A small vertical lift has one of these at each end of its travel, 200 a year, to hold the guide rods and the lead screw's bearings. From the screw's axis and the face toward the carriage, two 12 mm rods stand at x ±23, y 9, two rubber buffers with M4 × 13 studs at x ±26, y −14, and the column's frame, 60 mm wide, has a groove 30.1 mm high with its floor at y 26.5 and M5 screws at x ±22, 22 mm from that face. The lower end takes two bearings of 8 × 22 × 7 mm and the upper end one; a stalled motor pushes with about 260 N along the screw, switch wires run along the frame 10 mm off centre, and a moving shield passes at y −23.

Rods, screw and frame must line up, so all their seats are cut in one block of 6061 aluminium, milled to 74 × 48 × 30 mm. The front face at y −21.5 clears the shield by 1.5 mm.

Both faces have a bearing seat 7 mm deep, a press fit at 21.98 mm, with an 18 mm bore between them that leaves a shoulder for the outer rings. The same block therefore serves below with two bearings and, turned over, above with one.

The rod holes are 14 mm deep and stop 5.5 mm short of the frame's screw threads. An M4 set screw from each side locks its rod.

The rear edge stands 2 mm deep in the frame's groove, so the screws aren't sheared: 260 N on 2 × 32 mm is 4 MPa. The missing width is a notch of 28 × 11 mm that lets the switch wires through.

CAD program (build123d, mm):

```python
"""End block. About the screw's axis, with the face that looks at the carriage on z = 0; the upper one is turned over"""

from build123d import *

SHEET = 1.5
BREAK = 0.3  # broken edges and lead-ins
COLUMN_D = 70
Y_COLUMN = 515
Y_COLUMN_BACK = Y_COLUMN + COLUMN_D
FRAME_T = 15
GROOVE = 2
Y_FRAME = Y_COLUMN_BACK - SHEET - FRAME_T
Y_SCREW = 544
ROD_X = 23
ROD_Y = 9
ROD_D = 12
ROD_SEAT = 14
BLOCK_W = 74
BUFFER_AT = (26, -14)
END_H, END_Y, END_NOTCH = 30, (-21.5, Y_FRAME + GROOVE - Y_SCREW), (28, 11)  # end blocks
END_SCREW_X, END_SCREW_IN, ROD_SCREW_IN = 22, 22, 7  # screws, from the face that looks at the carriage
BEARING_D = 22
BEARING_W = 7
BEARING_SHOULDER = 18
BEARING_SEAT = BEARING_D - 0.02  # N7
LOW = (Align.CENTER, Align.CENTER, Align.MIN)
UP = (0, 0, 1)
DOWN = (0, 0, -1)
LEFT = (-1, 0, 0)
RIGHT = (1, 0, 0)
BACK = (0, 1, 0)


def at(x, y, z, way=UP, across=None):
    """A place whose z axis points that way."""
    return Location(Plane((x, y, z), across or (BACK if way[0] else RIGHT), way))


CORNER = 3
NOTCH_R = 5
M5_THREAD = 12
BUFFER_THREAD = 15


def end_outline():
    with BuildSketch() as outline:
        with Locations((0, sum(END_Y) / 2)):
            Rectangle(BLOCK_W, END_Y[1] - END_Y[0])
        fillet(outline.vertices().group_by(Axis.Y)[0], CORNER)
    return outline.sketch


with BuildPart() as block:
    with BuildSketch():
        add(end_outline())
        with Locations((0, END_Y[1])):
            RectangleRounded(END_NOTCH[0], 2 * END_NOTCH[1], NOTCH_R, mode=Mode.SUBTRACT)  # way for the switch's cable
    extrude(amount=-END_H)
    with Locations(at(0, 0, 0), at(0, 0, -END_H, DOWN)):
        CounterBoreHole(BEARING_SHOULDER / 2, BEARING_SEAT / 2, BEARING_W)  # for a 608 bearing
    with Locations((-ROD_X, ROD_Y), (ROD_X, ROD_Y)):
        Hole(ROD_D / 2, ROD_SEAT)  # H7
    chamfer([e for e in block.edges().filter_by(GeomType.CIRCLE) if e.is_closed and e.radius != BEARING_SHOULDER / 2 and round(e.arc_center.Z) in (0, -END_H)], BREAK)
    with Locations(*[(side * BUFFER_AT[0], BUFFER_AT[1]) for side in (-1, 1)]):
        Hole(4 / 2, BUFFER_THREAD)  # M4
    with Locations(*[at(side * END_SCREW_X, END_Y[1], -END_SCREW_IN, BACK) for side in (-1, 1)]):
        Hole(5 / 2, M5_THREAD)
    for way in (LEFT, RIGHT):
        with Locations(at(way[0] * ROD_X, ROD_Y, -ROD_SCREW_IN, way)):
            Cylinder(4 / 2, BLOCK_W, align=LOW, mode=Mode.SUBTRACT)  # M4 for the rod's set screw

result = block.part
```
